- Lower half of a drum that carries a toy robot's two drive wheels and swings about an upright axis. It closes the drum from below.
- Heights are from the floor, other distances from the drum's axis.
- The upper half is 46.4 mm across and ends at 15 mm, the height of the axle. Two 5.5 mm posts, 16 mm in front and behind, come down to 14 mm and take 2.6 mm tapping screws.
- The axle is steel, 42 mm long and 2 mm thick at its ends. Its tyres are 30 mm across and lie from 8 to 14 mm out on each side; the hubs end at 15 mm. A gear 18.2 mm across sits between them.
- The drum turns in a well of 24.2 mm radius. The robot's underside is at 3 mm.
- The robot's weight goes into the upper half. With the motor stalled, the gear's 12 N and the floor's 6 N push the axle the same way, level.
- Fluff and grit come from below. 100,000 a year.

The axle should run directly in this piece, so I mould it in acetal, which slides well on steel. It is a shallow cup of 1.2 mm wall and 23.2 mm radius, which leaves 1 mm to the well. Its bottom is 3.6 mm above the floor, a little higher than the robot's underside.

Two cheeks, 1.4 mm thick, stand 0.2 mm outside the wheel hubs and hold the axle endways. Each has the lower half of a 2.15 mm bore. The 18 N at stall on two cheeks gives 18 / (2 x 1.4 x 2) = 3.2 MPa on average.

The tyres pass through two slots of 7.5 x 24.6 mm. At the inside of the floor a tyre is 22 mm long, so 1.3 mm stays free at each end; larger slots would let in more fluff.

The screw heads sit in wells, 12.5 mm up. Above them, recesses 1 mm deep take the ends of the posts and line up the two halves of the bores.

The part in FreeCAD (millimetres):

```python
"""Turret cover."""

import math
import FreeCAD as App
import Part
from FreeCAD import Vector

WALL = 1.5
THIN = 1.2  # ribs and small hidden walls
PLAY = 0.2
DRAFT = 0.7  # on posts, ribs and hidden walls
CORNER, ROOT = 0.75, 0.5  # inside radii: between walls, and at the roots of posts and ribs
SCREW = dict(pilot=2.1, clear=2.9, post=5.5, grip=10, well=5.8)  # 2.6 mm tapping screws, in the shells
FREE = 2.15
TURRET_R = 23.2
TURRET_FOOT = 3.6
TURRET_SCREW = 16
WHEEL_R = 15
WHEEL_X = 8
CHEEK_X = 15.2


def tan(degrees):
    return math.tan(math.radians(degrees))


def pair(solid):
    return [solid, solid.mirror(Vector(0, 0, 0), Vector(1, 0, 0))]


def rounded_pockets(room, mouth):
    """The pockets of a room, with their floors and corners rounded."""
    return [pocket.makeFillet(CORNER, [e for e in pocket.Edges if e.CenterOfMass.z < mouth - 0.01]) for pocket in room.Solids]


def well(at, tip, mouth):
    """The tube that sinks a screw's head."""
    r, height = SCREW["well"] / 2 + THIN, tip - mouth
    return Part.makeCone(r + tan(DRAFT) * height, r, height, Vector(*at, mouth))


def well_hole(at, tip, mouth):
    """The room for a screw and its driver: the head bears one wall short of the well's tip."""
    r, height = SCREW["well"] / 2, tip - WALL - mouth
    return [
        Part.makeCone(r + tan(DRAFT) * height, r, height, Vector(*at, mouth)),
        Part.makeCylinder(SCREW["clear"] / 2, tip + 1 - mouth, Vector(*at, mouth)),
    ]


def turret_cup(end):
    """A drum from the axle's height to end, with two cheeks in which the axle runs."""
    top, floor = WHEEL_R + 1, end + THIN
    drum = Part.makeCone(TURRET_R - 0.3, TURRET_R, WHEEL_R - end, Vector(0, 0, end))
    drum = drum.makeFillet(CORNER + THIN, [e for e in drum.Edges if e.BoundBox.ZMax < end + 0.01])

    room = Part.makeCone(TURRET_R - THIN - 0.3, TURRET_R - THIN, top - floor, Vector(0, 0, floor))
    room.rotate(Vector(0, 0, 0), Vector(0, 0, 1), 43.5)  # the cone's seam lies inside a cheek

    sections = []
    for z in (top, end):
        inset = tan(DRAFT) * (z - WHEEL_R)
        x0, x1, y = CHEEK_X + inset, CHEEK_X + 1.4 - inset, 30 - inset
        sections.append(Part.makePolygon([Vector(x0, -y, z), Vector(x1, -y, z), Vector(x1, y, z), Vector(x0, y, z), Vector(x0, -y, z)]))
    cheeks = pair(Part.makeLoft(sections, True, True))

    cup = drum.cut(rounded_pockets(room.cut(cheeks), top))
    axle = Part.makeCylinder(FREE / 2, 2 * (CHEEK_X + 3), Vector(-CHEEK_X - 3, 0, WHEEL_R), Vector(1, 0, 0))
    return cup.cut(axle)


screws = [(0, s * TURRET_SCREW) for s in (1, -1)]
cover = turret_cup(TURRET_FOOT)
cover = cover.fuse([well(at, WHEEL_R, TURRET_FOOT + 1) for at in screws])

roots = [
    e for e in cover.Edges
    if any((e.CenterOfMass - Vector(*at, TURRET_FOOT + THIN)).Length < 0.01 for at in screws)
]
cover = cover.makeFillet(ROOT, roots)

for at in screws:
    post = Part.makeCylinder((SCREW["post"] + PLAY) / 2, 2, Vector(*at, WHEEL_R - 1))
    for hole in well_hole(at, WHEEL_R - 1, TURRET_FOOT - 1) + [post]:
        cover = cover.cut(hole)

slot = Part.makeBox(CHEEK_X - 0.3 - (WHEEL_X - 0.6), 2 * 12.3, 4, Vector(WHEEL_X - 0.6, -12.3, TURRET_FOOT - 1))
slot = slot.makeFillet(1, [e for e in slot.Edges if e.BoundBox.ZLength > 3])
cover = cover.cut(pair(slot))

result = cover
Part.show(result)
```
